- Cushions one end of a drone's landing skid and keeps its clamps off the ground.
- Skid: straight carbon tube, 20 mm outside. From its free end to the nearest clamp there is 163 mm.
- The clamp reaches 13 mm below the skid's axis.
- An end plug with a 30 mm head closes the tube after the sleeve is on.
- Load: four sleeves share a 24.9 kg aircraft, which may land at twice its weight: about 130 N on each front one.
- The skid's axis must stand 22 mm above the ground, because the rest of the aircraft is set out from that height.
- Lands on stubble, stones and concrete; wet with pesticide. Worn ones are changed in the field by hand.
- 4,000 a year.

The height of the axis gives the outside: 44 mm, so 12 mm of foam lies under the tube. The clamp stays 9 mm off flat ground before the foam gives.

At 158 mm long the sleeve uses nearly all the free skid, with 5 mm left at the clamp. If 20 mm of its width touches the ground, 130 N gives about 0.04 N/mm², which a firm foam bears without going flat.

The bore is 19 mm on a 20 mm tube. The foam stretches over it and holds by its own grip, so there is no glue to scrape off when a worn sleeve is pulled away. The plug's head then keeps it from sliding off the end.

The section is the same all along, so it is extruded foam tube sawn to length, and no mould is needed.

CAD program (FreeCAD, mm):

```python
"""Skid sleeve."""

import FreeCAD as App
import Part
from FreeCAD import Vector

FOAM_D = 44
FOAM_BORE = 19
FOAM_L = 158

sleeve = Part.makeCylinder(FOAM_D / 2, FOAM_L)
sleeve = sleeve.cut(Part.makeCylinder(FOAM_BORE / 2, FOAM_L))

result = sleeve
Part.show(result)
```
